We need the sliding jaw of a drill press vise. Datums: rail tops and gripping face.

- Rails: 8 mm thick, 30 mm apart. They must guide the jaw squarely.
- Fixed jaw: 80 wide, 31.5 high, with a 3.5 x 3.5 step on top for thin plate.
- Spindle: axis 13.5 up. Its 10.7 mm tip pushes with a 5 mm pad, up to 3.1 kN. A 6 mm neck, 5 wide, starts 2.5 from the end.
- Retainer: M6 x 18 set screw from below, its 4 mm dog in that neck, pulled with up to 2.6 kN.
- Keeper: 6 mm plate under the rails, on two M6 x 16 screws with 1.6 mm washers, 11.5 behind the face and 9 either side of centre.

Grip is 2.5 kN, at worst on the step, and tips the jaw back. Round bar of 6 to 14 mm must lie level. Chips, oil; 4,000 a year.

The jaw and its guide tongue are one piece of C45, milled from 40 x 20 mm bar, hardened and ground, so no joint can slip when work sits off centre. The tongue is 29.92 mm wide for 0.08 mm of side play. It is 8.08 mm deep, so the keeper can be screwed tight against it without clamping the rails.

The spindle pushes on the flat, hard floor of an 11 mm bore, 10 mm deep. At 18 mm of jaw thickness that leaves 2.9 mm of steel to the root of the lying V-groove. This groove is 90 degrees with an 11 mm mouth, and bars up to 15 mm sit on its flanks.

The heel is chamfered only towards the sides. Next to the tongue the sole bears right to the back edge, which gives the longest lever against tipping. The keeper holes are tapped 12 mm deep for 8.4 mm of screw.

The part in CadQuery (millimetres):

```python
"""Moving jaw."""

import cadquery as cq

RAIL_Z = 24
AXIS_Z = 37.5
RUNNER_Z = 16
WINDOW_W = 30
JAW_W, JAW_H = 80, 31.5
MOVING_T = 18
STEP = 3.5
MOVING_VEE = 5.5
MOVING_VEE_R = 1
MOVING_HEEL = 3
HEEL_Y, HEEL_PAST = 26, 1  # the moving jaw's heel chamfers run out beside its tongue, where the sole bears right to the back
SCREW_D = 6
SCREW_PITCH = 1
KEEPER_TAP_DEPTH, KEEPER_CORE_DEPTH = 12, 15
SIDE_PLAY, LIFT = 0.08, 0.08
TONGUE_X, TONGUE_R = 1.5, 0.5
KEEPER_SCREW_X, KEEPER_SCREW_Y = 11.5, 9
SOCKET_D, SOCKET_DEPTH, SOCKET_CHAMFER = 11, 10, 0.5  # blind bore in the moving jaw, packed with grease
LAND = 2.5
END_PLAY = 0.25
DOG_D = 4
SOCKET_Z = AXIS_Z - RAIL_Z
RETAINER_X = MOVING_T - SOCKET_DEPTH + LAND + END_PLAY + DOG_D / 2
TONGUE_W, TONGUE_H = WINDOW_W - SIDE_PLAY, RAIL_Z - RUNNER_Z + LIFT
CORE_D = SCREW_D - SCREW_PITCH
KEEPER_SCREWS = [(KEEPER_SCREW_X, -KEEPER_SCREW_Y), (KEEPER_SCREW_X, KEEPER_SCREW_Y)]

middle, heel = JAW_H / 2, MOVING_HEEL + HEEL_PAST
jaw = (
    cq.Workplane("XZ")
    .polyline([(0, 0), (MOVING_T, 0), (MOVING_T, JAW_H), (STEP, JAW_H), (STEP, JAW_H - STEP),
               (0, JAW_H - STEP), (0, middle + MOVING_VEE), (MOVING_VEE, middle), (0, middle - MOVING_VEE)])
    .close()
    .extrude(JAW_W / 2, both=True)
    .edges(cq.selectors.NearestToPointSelector((MOVING_VEE, 0, middle)))
    .fillet(MOVING_VEE_R)
)

# tongue
tongue = (
    cq.Workplane("XY")
    .center((TONGUE_X + MOVING_T) / 2, 0)
    .rect(MOVING_T - TONGUE_X, TONGUE_W)
    .extrude(-TONGUE_H)
    .edges("|Z")
    .fillet(TONGUE_R)
)
jaw = jaw.union(tongue)

# heel chamfers
heels = (
    cq.Workplane("XY")
    .pushPoints([(MOVING_T + HEEL_PAST, -JAW_W / 2), (MOVING_T + HEEL_PAST, JAW_W / 2)])
    .slot2D(JAW_W - 2 * HEEL_Y + 2 * heel, 2 * heel, 90)
    .extrude(heel - HEEL_PAST / 2, taper=45)
)
jaw = jaw.cut(heels)

jaw = (
    jaw.copyWorkplane(cq.Workplane("YZ", origin=(MOVING_T, 0, SOCKET_Z)))
    .pushPoints([(0, 0)])
    .cskHole(SOCKET_D, SOCKET_D + 2 * SOCKET_CHAMFER, 90, SOCKET_DEPTH)  # its flat, hard floor takes the thrust
)

tongue_floor = cq.Workplane("XY", origin=(0, 0, -TONGUE_H))
retainer = tongue_floor.pushPoints([(RETAINER_X, 0)]).circle(SCREW_D / 2).extrude(TONGUE_H + SOCKET_Z)  # tapped M6 into the socket
keeper_taps = tongue_floor.pushPoints(KEEPER_SCREWS).circle(SCREW_D / 2).extrude(KEEPER_TAP_DEPTH)  # tapped M6
keeper_cores = tongue_floor.pushPoints(KEEPER_SCREWS).circle(CORE_D / 2).extrude(KEEPER_CORE_DEPTH)

result = jaw.cut(retainer).cut(keeper_taps).cut(keeper_cores)
```
